Each post of our turning blackboard is slotted from its top down to the pivot, right through, so that the board's 12 mm stud can be lowered in. Once it's there, something on the post's outer face has to keep it there. Please design that piece, 400 a year.

From the stud's centre, the outer face is flat for 33 mm to each side and up to 265 mm above. The slot is 14 mm wide and leaves the top of the post as two loose halves, which should be held together. A steel washer, 24 mm across, presses on your piece round the stud with 770 N and turns with it.

If people carry the stand by its board, the stud pulls upwards with up to 140 N. The school must be able to take the board out again with a screwdriver.

A flat plate does all of it: 3 mm S235, 60 x 320 mm, laser cut, countersunk and zinc plated. The stud passes through a closed round hole of 12.6 mm, so it can neither rise nor fall, whether the nut is tight or slack.

The plate reaches 264 mm up, almost the whole length of the slot, and 56 mm down. Its four screws stand 20 mm to either side of the centre line, two near the top and two below the stud. So each half of the post is held, and the halves can't spread. Lifting by the board puts about 35 N on each screw.

The washer is wider than the slot, so its 770 N passes through the plate into the wood on both sides, and the 3 mm steel hardly bends. With the nut, the washer and the four screws off, the plate comes away. Once both plates are off, the board lifts out.

The part in CadQuery (millimetres):

```python
"""Outer plate. Its round hole, at the origin, keeps the stud down at the pivot. It also ties the two sides of the post's slot."""

import cadquery as cq

PLATE_W, PLATE_T, PLATE_UP, PLATE_DOWN, PLATE_R = 60, 3, 264, 56, 3  # up and down from the pivot
PLATE_SCREWS = [(y, z) for y in (-20, 20) for z in (-40, 232)]
STUD = 12
PLAY = 0.6  # of the stud in its hole
PLATE_SCREW = (4, 25)
CLEARANCE = {3: 3.4, 4: 4.5}

d = PLATE_SCREW[0]
plate = (
    cq.Workplane("XY")
    .center(0, (PLATE_UP - PLATE_DOWN) / 2)
    .rect(PLATE_W, PLATE_UP + PLATE_DOWN)
    .extrude(PLATE_T)
    .edges("|Z")
    .fillet(PLATE_R)
    .faces(">Z")
    .workplane(origin=(0, 0, 0))
    .hole(STUD + PLAY)
    .faces(">Z")
    .workplane(origin=(0, 0, 0))
    .pushPoints(PLATE_SCREWS)
    .cskHole(CLEARANCE[d], 2 * d, 90)
)

result = plate
```
